The outer left wall of a wet bench's drive bay and switchgear cubicle.

- Datum: the cabinet's front face (y) and the floor (z). The wall fills y = 10 to 1,190 and z = 545 to 1,875.
- Inside, a partition at y = 790 to 800 divides drives (front) from switchgear (rear).
- The drives sit on an upright bed of 650 x 400 mm, centred at y = 395, z = 1,235. Fitters must reach it all, and the space above and below.
- A loaded switchgear plate, y = 830 to 1,150 and z = 945 to 1,840, goes in sideways through this wall, behind a door. A stop for the door's lock reaches 15 mm into the opening from its front edge, and the door's hinges need 28 mm behind the opening.
- Indoors, dry inside; encloses mains parts.
- 20 a year.

Two kinds of access decide this wall. Drives are opened only for service, so they get a screwed cover; switchgear gets a door.

The drive opening is 700 x 940 mm, from y = 45 to 745 and z = 710 to 1,650. It clears the bed by 25 mm at each end and by 215 mm or more above and below. Eight M5 threads round it take the cover.

The door opening is 340 x 970 mm, from y = 820 to 1,160 and z = 880 to 1,850. Beside the lock's stop 325 mm of width is left, so the 320 mm switchgear plate passes if it is shifted 7 mm to the rear on its way in. Above it there is 10 mm, and 30 mm remains behind the opening for the hinges. Between the openings stands a 75 mm strip, on which the partition lands.

Mains parts call for flame-retardant polypropylene, here 10 mm sheet that is welded into the cabinet. The router cuts openings and outline together; the threads are tapped afterwards.

The part in CadQuery (millimetres):

```python
"""Bay side, drawn flat from the cabinet's front face and floor: x runs to the rear (the brief's y), y up (its z), and the thickness inward."""

import cadquery as cq

SHEET = 10
ROUTER_R = 5  # inside corners
HEIGHT, BAY_Z = 1885, 545  # the drive bay overhangs the base
DEPTH = 1200
ROOF_Z = HEIGHT - SHEET
BACK_Y = DEPTH - SHEET
BAY_HATCH = (760, 1000)
HATCH_LAP = 30
BAY_HATCH_AT = (395, 1180)
GEAR_DOOR_YS = (820, 1160)
GEAR_DOOR_ZS = (880, 1850)


def span(u0, u1, v0, v1, radius=0):
    """The sheet-thick block between these edges."""
    block = cq.Workplane("XY").center((u0 + u1) / 2, (v0 + v1) / 2).rect(abs(u1 - u0), abs(v1 - v0)).extrude(SHEET)
    return block.edges("|Z").fillet(radius) if radius else block


def hatch_screws(size):
    """Three along the top and the bottom; a tall hatch has one more at each side."""
    return [(i * (size[0] - HATCH_LAP) / 2, j * (size[1] - HATCH_LAP) / 2) for i in (-1, 0, 1) for j in (-1, 0, 1) if j or (i and size[1] > size[0])]


def hatch_opening(body, centre, size):
    """Cut the opening and the tapped holes for one hatch."""
    at = cq.Workplane("XY").center(*centre)
    opening = at.rect(size[0] - 2 * HATCH_LAP, size[1] - 2 * HATCH_LAP).extrude(SHEET).edges("|Z").fillet(20)
    screws = cq.Workplane("XY").center(*centre).pushPoints(hatch_screws(size)).circle(5 / 2).extrude(SHEET)
    return body.cut(opening).cut(screws)


part = span(SHEET, BACK_Y, BAY_Z, ROOF_Z)
part = hatch_opening(part, BAY_HATCH_AT, BAY_HATCH)
part = part.cut(span(*GEAR_DOOR_YS, *GEAR_DOOR_ZS, ROUTER_R))

result = part
```
